The motor cables and the earth conductor enter our washdown robot through its roof. Design the plate that carries their two glands and closes the roof opening, 300 a year.

Take the centre of the large gland as datum. It is an M50 × 1.5 gland, with a lock nut 58 mm across flats underneath. The M12 × 1.5 earth gland, with a thread 8 mm long, sits at (9, -38). The roof openings below are 69 mm and 18 mm in diameter, on the same centres.

Five M6 studs stand at (35, -29), (35, 25), (-19, 39), (-47, -10) and (-15, -64). Their collars hold the plate 2 mm off the roof, over a foam gasket. Sealed cap nuts hold it down. The plate must come off with its cables still in it.

A flat plate does this job, so I laser-cut it from 4.76 mm 304.

The outline follows the five studs, 9 mm outside the lines between them, with 13 mm corners. That laps the roof's openings by at least 7 mm all round. The stud holes are 6.6 mm.

The two glands are fixed in different ways. The large one passes a 50.5 mm plain hole and is held by its lock nut, which drops into the 69 mm roof opening. The small one stands 39 mm away. An M12 nut, 18 mm across flats and 20 mm across corners, does not go into the 18 mm roof opening below it. So I tap the plate itself M12 × 1.5. In 4.76 mm that makes three full threads, enough for a plastic gland that only has to seal. Between the two holes 7.8 mm of metal remains.

The small gland's thread comes out 3.2 mm under the plate, and its near side is only 33 mm from the big nut's centre, so a corner of that nut, which reaches 33.5 mm, would hit it. Tighten the big nut before the small gland goes in, and leave it with a flat toward the small gland: that clears the thread by 4 mm.

The part in CadQuery (millimetres):

```python
"""Power gland plate."""

import cadquery as cq

WALL_T = 4.76
CLEARANCE = {4: 4.5, 5: 5.5, 6: 6.6, 8: 9}
STUD_THREAD = 6
GLAND_STUDS = [(35, -29), (35, 25), (-19, 39), (-47, -10), (-15, -64)]
GLAND_EDGE, GLAND_PLATE_R = 9, 13
GLAND_THREAD = 50
SMALL_GLAND_AT = (9, -38)
SMALL_GLAND_THREAD = 12


def gland_outline():
    return cq.Workplane("XY").polyline(GLAND_STUDS).close().offset2D(GLAND_EDGE, "intersection")


def make_encoder_gland_plate():
    return (
        gland_outline()
        .extrude(WALL_T)
        .edges("|Z")
        .fillet(GLAND_PLATE_R)
        .faces(">Z")
        .workplane(origin=(0, 0, 0))
        .pushPoints(GLAND_STUDS)
        .hole(CLEARANCE[STUD_THREAD])
        .pushPoints([(0, 0)])
        .hole(GLAND_THREAD + 0.5)  # M50 gland
    )


result = (
    make_encoder_gland_plate()
    .faces(">Z")
    .workplane(origin=(0, 0, 0))
    .pushPoints([SMALL_GLAND_AT])
    .hole(SMALL_GLAND_THREAD)  # M12 x 1.5 gland
)
```
